Sheets of this shape form the 70 mm long stator core of a six-pole, three-phase motor that gives 40 Nm at its peak and runs at 6000 rpm, which is 300 Hz in the iron. The core goes into a 125 mm aluminium bore with both at 150 °C, and must then have 0.1 mm of play for adhesive; a 4 mm wide key sits 2 mm deep in its rim at 210°, and a rotor 78.8 mm over its bandage turns inside with 0.6 mm of gap and 0.72 T. The winding needs 36 equal slots, the first at 5°, each for 24 wires of 1.18 mm with 0.25 mm insulation round them. At 5,000 motors a year and 140 sheets in each, that makes 700,000.

Seven hundred thousand sheets a year belong in a progressive die. M400-50A in 0.5 mm is a common grade that keeps eddy losses bearable at 300 Hz.

From 20 to 150 °C the bore outgrows the core by 125 × 11.5e-6 × 130 = 0.19 mm. An outside diameter of 125.09 mm therefore leaves the 0.1 mm asked for.

The slots widen outward so that the teeth stay parallel, 3.26 mm wide. Each tooth gathers the flux of a 6.98 mm pitch: 0.72 × 6.98 / 3.26 = 1.54 T, short of hard saturation. Each slot has 61 mm², of which copper fills 43%. Its mouth is 2 mm wide, enough to feed in single wires. Behind the slots 8.3 mm of yoke remain.

Six round notches in the rim take weld seams that hold the stack, and a seventh takes the key. All lie behind teeth, where the yoke can spare the metal.

CAD program (CadQuery, mm):

```python
"""Stator lamination. All notches lie behind teeth, where the yoke can spare them."""

import math
import cadquery as cq

BREAK = 0.3
STATOR_D = 125
STATOR_BORE = 80
SHEET = 0.5
SHRINK = 0.09
WELD_NOTCHES, WELD_NOTCH_D = 6, 3
STATOR_KEY = (4, 4, 45)
STATOR_KEY_DEPTH = 2
STATOR_KEY_ANGLE = 210
SLOTS, FIRST_SLOT = 36, 5
SLOT = (2, 40.7, 41.4, 51.4, 2.85)  # opening; radii of lip, shoulder and round end; the end's own radius


def polar(radius, angle):
    return radius * math.cos(math.radians(angle)), radius * math.sin(math.radians(angle))


def slot_flank(slot, slots, radius):
    """Half the width of a slot between parallel teeth, at that radius."""
    lean = math.pi / slots
    return slot[4] / math.cos(lean) - (slot[3] - radius) * math.tan(lean)


def slot_punch(slot, slots, bore):
    """The whole slot, with its shoulders and its opening to the bore."""
    opening, lip, shoulder, end, end_radius = slot
    half = slot_flank(slot, slots, shoulder)
    x, y = polar(end_radius, 90 + 180 / slots)
    return (
        cq.Workplane("XY")
        .moveTo(bore / 2 - 1, -opening / 2)
        .lineTo(lip, -opening / 2)
        .lineTo(shoulder, -half)
        .lineTo(end + x, -y)
        .threePointArc((end + end_radius, 0), (end + x, y))
        .lineTo(shoulder, half)
        .lineTo(lip, opening / 2)
        .lineTo(bore / 2 - 1, opening / 2)
        .close()
        .extrude(SHEET)
    )


def rim_notch(d, width, depth, angle):
    """The punch for a notch in the rim of a sheet of that diameter."""
    return (
        cq.Workplane("XY")
        .box(depth + 1.5, width, SHEET, centered=(False, True, False))
        .edges("|Z")
        .fillet(BREAK)
        .translate((d / 2 - depth, 0, 0))
        .rotate((0, 0, 0), (0, 0, 1), angle)
    )


KEY_NOTCH = (STATOR_KEY[0], STATOR_KEY_DEPTH, STATOR_KEY_ANGLE)

punch = slot_punch(SLOT, SLOTS, STATOR_BORE).val()
slots = (
    cq.Workplane("XY")
    .polarArray(0, FIRST_SLOT, 360, SLOTS)
    .eachpoint(lambda loc: punch.moved(loc))
)

sheet = (
    cq.Workplane("XY")
    .circle((STATOR_D + SHRINK) / 2)
    .circle(STATOR_BORE / 2)
    .extrude(SHEET)
    .cut(slots)
    .polarArray(STATOR_D / 2, 0, 360, WELD_NOTCHES)  # the weld seams lie in these
    .circle(WELD_NOTCH_D / 2)
    .cutBlind(SHEET)
    .cut(rim_notch(STATOR_D, *KEY_NOTCH))
)

result = sheet
```
